This part tells a cubicle that its breaker truck is being moved, by standing at least 6 mm out of the truck's right end. Dimensions are x from the truck's centre and y from its front. The part lies on the floor of a steel channel that ends at x 322, in guides 16.4 mm wide and 4.3 mm high, centred on y 14. A 13 mm roller at (42.5, 8) moves 9.5 mm rearward and must drive it out; a light spring draws it back. A 5 mm peg at (58, 20.65) takes the roller's rearward thrust. Once the part is out, a catch between x 121.5 and 127.5, with 0.5 mm of end play either way, swings forward to y 19 and must hold it. If the way is barred, an operator may push the roller with 200 N. Make 1,500 a year, for dry indoor use.

A flat bar with a wedge at its inner end turns the roller's rearward stroke into sideways travel. With a slope of 0.8 the stroke of 9.5 mm gives 7.6 mm, which leaves a margin over 6. The bar is laser-cut from 4 mm S355 and zinc-plated. It is 16 mm wide and ends flush with the channel at rest.

Two notches, 4 mm deep, are cut in the rear edge. One runs along the peg with 0.15 mm of play, so the peg takes the thrust close to the wedge. The other comes level with the catch only when the bar is out, and then lets it in. The catch then reaches 3 mm past the rear edge, 1 mm short of the notch's floor. When the roller goes back, the spring draws the bar in by the notch's play of 0.7 mm and the catch's end play of 0.5 mm, so the catch holds it at least 6.4 mm out, still over 6.

A blocked push of 200 N puts 200/0.8 = 250 N along the bar, about 10 MPa of compression where notch and pin hole leave 6 × 4 mm. With the bar barred at rest, the roller bears 8.4 mm to the left of that section, so the push also bends it with 200 × 8.4 = 1,680 N mm. Its section modulus is 84 mm³, so that adds 20 MPa. The total of about 30 MPa is far below the steel's yield of 355. A reamed 6 mm hole takes the pin for the return spring.

The model, in FreeCAD:

```python
"""Earthing slide."""

import math
import FreeCAD as App
import Part
from FreeCAD import Vector

BEAM_HALF = 322
SOCKET_TRAVEL = 9.5
BAR_X = 99
BAR_T = 8
CATCH_T = 6
CATCH_SPACERS = (18, 5)
CATCH_X = BAR_X + BAR_T / 2 + CATCH_SPACERS[0] + 0.5
EARTHING_ROLLER = (13, 6, 5)
EARTHING_ROLLER_AT = (42.5, 8)
WEDGE_SLOPE = 0.8
EARTHING_Y = 14
EARTHING_W = 16
EARTHING_T = 4
EARTHING_NOTCH = 4
EARTHING_PIN = (56, 12)
EARTHING_PIN_D = 6
EARTHING_TRAVEL = SOCKET_TRAVEL * WEDGE_SLOPE
GUIDE_PEG_D = 5
GUIDE_PEG = (58, EARTHING_Y + (EARTHING_W + GUIDE_PEG_D) / 2 - EARTHING_NOTCH + 0.15)  # takes the roller's thrust where it acts


def outline(t, *corners):
    """A polygon, t thick on z = 0; a third number rounds that corner."""
    points = [Vector(c[0], c[1], 0) for c in corners]
    solid = Part.Face(Part.makePolygon(points + points[:1])).extrude(Vector(0, 0, t))
    for c in corners:
        if len(c) == 3:
            middle = Vector(c[0], c[1], t / 2)
            solid = solid.makeFillet(c[2], [e for e in solid.Edges if e.CenterOfMass.distanceToPoint(middle) < 0.001])
    return solid


def oblong(t, u0, u1, v0, v1, radius):
    return outline(t, (u0, v0, radius), (u1, v0, radius), (u1, v1, radius), (u0, v1, radius))


(x, y), front, back, peg = EARTHING_ROLLER_AT, EARTHING_Y - EARTHING_W / 2, EARTHING_Y + EARTHING_W / 2, GUIDE_PEG_D / 2 + 1
ramp = [(x + EARTHING_ROLLER[0] / 2 * math.hypot(1, WEDGE_SLOPE) - (v - y) * WEDGE_SLOPE, v) for v in (back, front)]
notches = [oblong(EARTHING_T, left - EARTHING_TRAVEL, right, back - EARTHING_NOTCH, 2 * back, 0.5)
           for left, right in ((GUIDE_PEG[0] - peg, GUIDE_PEG[0] + peg), (CATCH_X - 1.5, CATCH_X + CATCH_T + 0.7 - EARTHING_TRAVEL))]
pin_hole = Part.makeCylinder(EARTHING_PIN_D / 2, EARTHING_T, Vector(EARTHING_PIN[0], EARTHING_PIN[1], 0))

result = outline(EARTHING_T, *ramp, (BEAM_HALF, front, 1), (BEAM_HALF, back, 1))
for cut in notches + [pin_hole]:
    result = result.cut(cut)
Part.show(result)
```
